Keep the coils of a stepper motor off its iron: that is this part's job. Two like pieces go in, one from each end of a 43 mm stator; 60,000 a year.

- Eight slots, 45° apart: necks 4.4 mm wide, back of pole shoes at 14.25 mm from the axis, yoke flats at 18.95 mm, mouth 1.4 mm. A 1.2 mm needle winds through the mouth.
- Coils: 3.04 mm thick, 2.94 mm wide along the pole.
- End cap: pocket 6.7 mm deep, 39.2 mm across flats, round a hub of 27.4 mm. At one end it also holds a 0.8 mm board, 1.3 mm leads and 0.25 mm film, and four bosses, 8.4 mm across on a 31 mm square, leave only 4.7 mm of the depth; the board is cut out round them.
- The board must be held against a 20 N pull across the axis.
- The cap has a slot 2 mm wide and 3.4 mm deep, 4.5 mm beside a corner's diagonal, out to 20.8 mm. It must be found before the cap is 2 mm from the stator.
- Winding up to 118 °C.

Eight thin liners on a common rim make a moulding job. PA66 fills thin walls and is tough enough for winding; at 118 °C it must be a heat-stabilised grade, rated for class B (130 °C).

The liners are 0.68 mm thick and lean 0.5° for release. Each is 21.25 mm long, so the two pieces stay 0.5 mm apart and both seat even on a short stack.

Rounded saddles, 0.7 mm high, carry the wire over the pole ends, so a coil stands 3.74 mm high. The rim and the pole flanges, at 4.1 mm, keep it in. Board, lead and film above the rim bring the total to 6.45 mm of the 6.7 mm pocket. Under the bosses the rim has 0.6 mm to spare.

Eight posts, 1.3 mm thick where they leave the rim, rise 1.4 mm above its filled corners. They guide the wire, and at one end four of them hold the board. One post alone under 20 N sees about 35 MPa, near the yield of PA66 at 118 °C; two that share the pull see 17 MPa, so the board holds.

A lug 3 mm high enters the cap's slot while the cap is still 3 mm away.

CAD program (CadQuery, mm):

```python
"""Slot insulator."""

import math
import cadquery as cq

LEAD_IN = 0.3
SHEET = 0.5
STATOR_SHEETS = 86
STACK_L = STATOR_SHEETS * SHEET
BORE_D = 26  # H6, honed in the finished stack
POLES = 8
POLE_PITCH = 360 / POLES
NECK_W = 4.4  # of a pole, between two slots
YOKE_R = 18.95  # to the flats of the octagon behind the coils
SHOE_R = 14.25  # to the back of the pole shoes, along the middle of a slot
SLOT_MOUTH = 1.4  # the winding needle, 1.2 across, passes here
CORE_DRAFT = 3
CAP_EDGE_R = 0.5
MOULD_DRAFT = 0.5
LINER_T, LINER_PLAY, LINER_CHAMFER = 0.68, 0.02, 0.25
LINER_GAP = 0.5  # between the two insulators, so that both seat on a short stack
LINER_L = (STACK_L - LINER_GAP) / 2
SADDLE_H, SADDLE_R = 0.7, 0.6
RIM_R, RIM_T, RIM_H = 19.05, 0.8, 4.1
RIM_CORNER_R = 19.15  # the corners are filled to here and carry the posts
FLANGE_IN, FLANGE_OUT, FLANGE_BEVEL = 13.9, 15.05, 1.5
POST_D, POST_H, POST_R = 1.4, 1.4, 19.9  # the winding is led round them, and the rear ones hold the lead board
LUG_W = 1.8
LUG_R = 20.4
LUG_H = 3
LUG_ASIDE = 4.5
WIRE_PITCH = 0.49
LAYER_TURNS = (6, 5, 6, 5, 6, 5, 3)  # the short last layer lies against the yoke, which leaves the needle 1.4 between two finished coils
COIL_H = LAYER_TURNS[0] * WIRE_PITCH
COIL_OFF = 0.89  # from the iron: the liner, with its play and its draft
COIL_R = YOKE_R - COIL_OFF - COIL_H / 2  # from the axis to the middle of a coil


def slope(degrees):
    return math.tan(math.radians(degrees))


def polar(radius, degrees):
    return radius * math.cos(math.radians(degrees)), radius * math.sin(math.radians(degrees))


def facing_down(z):
    return cq.Workplane(cq.Plane(origin=(0, 0, z), xDir=(1, 0, 0), normal=(0, 0, -1)))


def octagon(base, flat_r):
    corner_r = flat_r / math.cos(math.radians(POLE_PITCH / 2))
    return base.transformed(rotate=(0, 0, POLE_PITCH / 2)).polygon(POLES, 2 * corner_r)


def slot_outline(inset, blunt_at=None):
    """A winding slot about the x axis, between two necks, two shoes and a corner of the yoke."""
    c, s = polar(1, POLE_PITCH / 2)
    neck, yoke, shoe = NECK_W / 2 + inset, YOKE_R - inset, SHOE_R + inset
    side = [(shoe, (shoe * s - neck) / c), (yoke * c + neck * s, yoke * s - neck * c)]
    tip = [(blunt_at, way * (yoke - blunt_at * c) / s) for way in (-1, 1)] if blunt_at else [(yoke / c, 0)]
    return [(x, -y) for x, y in side] + tip + side[::-1]


def lug_block(width, reach, height):
    """A drafted block on the x axis, from the inside of the insulator's rim outward."""
    root = RIM_R - RIM_T + LINER_PLAY
    return (
        cq.Workplane("XY", origin=((root + reach) / 2, 0, 0))
        .rect(reach - root, width)
        .extrude(height, taper=CORE_DRAFT)
        .edges("not(<Z or >Z)")
        .fillet(CAP_EDGE_R)
    )


def lug_place(side):
    """Beside the diagonal of a lower corner: side 1 is this lug's, and -1 that of the slot in the cap, which faces it."""
    turn = cq.Location((0, 0, 0), (0, 0, 1), side * POLE_PITCH - 90)
    return turn * cq.Location((0, side * LUG_ASIDE, 0))


def slot_liner():
    """The outside of one liner about the x axis."""
    slot = slot_outline(LINER_PLAY)
    outline = cq.Sketch().polygon([*slot, slot[0]]).vertices().chamfer(LINER_CHAMFER).reset()
    return facing_down(0).placeSketch(outline).extrude(LINER_L, taper=MOULD_DRAFT)


def slot_room():
    """The inside of one liner about the x axis, with the mouth that opens it to the bore."""
    lean, top = slope(MOULD_DRAFT), RIM_H
    slot = slot_outline(LINER_PLAY + LINER_T - top * lean, RIM_CORNER_R + top * lean)
    foot, head = SLOT_MOUTH / 2, SLOT_MOUTH / 2 + (LINER_L + top - FLANGE_BEVEL) * lean
    side = [(foot, -LINER_L), (head, top - FLANGE_BEVEL), (head + FLANGE_BEVEL, top)]
    mouth = (
        cq.Workplane("YZ", origin=(BORE_D / 2, 0, 0))
        .polyline(side + [(-y, z) for y, z in side[::-1]])
        .close()
        .extrude(COIL_R - BORE_D / 2)
    )
    return facing_down(top).polyline(slot).close().extrude(top + LINER_L, taper=MOULD_DRAFT).union(mouth)


# Rim, pole flanges and saddles stand on the stack's end, z = 0, and the liners reach to its middle
lean = RIM_H * slope(MOULD_DRAFT)
rim = octagon(cq.Workplane("XY"), RIM_R - RIM_T).offset2D(RIM_T).extrude(RIM_H, taper=MOULD_DRAFT)
channel = (
    octagon(facing_down(RIM_H), RIM_R - RIM_T + lean)
    .extrude(RIM_H, taper=MOULD_DRAFT)
    .intersect(cq.Workplane(obj=cq.Solid.makeCone(RIM_CORNER_R - lean, RIM_CORNER_R, RIM_H)))
)
flanges = (
    octagon(cq.Workplane("XY"), FLANGE_OUT)
    .extrude(RIM_H, taper=MOULD_DRAFT)
    .cut(cq.Workplane(obj=cq.Solid.makeCone(FLANGE_IN, FLANGE_IN + lean, RIM_H)))
)
saddle = (
    cq.Workplane("XY", origin=(SHOE_R, 0, 0))
    .box(YOKE_R - SHOE_R, NECK_W + 2 * (LINER_T + 2 * LINER_PLAY), SADDLE_H, centered=(False, True, False))
    .edges("|X and >Z")
    .fillet(SADDLE_R)
)
liner, room = slot_liner(), slot_room()
post_top = RIM_H + POST_H
post = (
    cq.Workplane(obj=cq.Solid.makeCone(POST_D / 2, POST_D / 2 - post_top * slope(MOULD_DRAFT), post_top))
    .faces(">Z")
    .edges()
    .chamfer(LEAD_IN)
    .translate((POST_R, 0, 0))
)
lug = lug_block(LUG_W, LUG_R, LUG_H).faces(">Z").edges().chamfer(LEAD_IN)

insulator = rim.cut(channel).union(flanges)
for k in range(POLES):
    insulator = insulator.union(saddle.rotate((0, 0, 0), (0, 0, 1), POLE_PITCH * k))
for k in range(POLES):
    turn = (0, 0, 0), (0, 0, 1), POLE_PITCH * (k + 0.5)
    insulator = insulator.union(liner.rotate(*turn)).cut(room.rotate(*turn)).union(post.rotate(*turn))
insulator = insulator.union(cq.Workplane(obj=lug.val().moved(lug_place(1))))

result = insulator
```
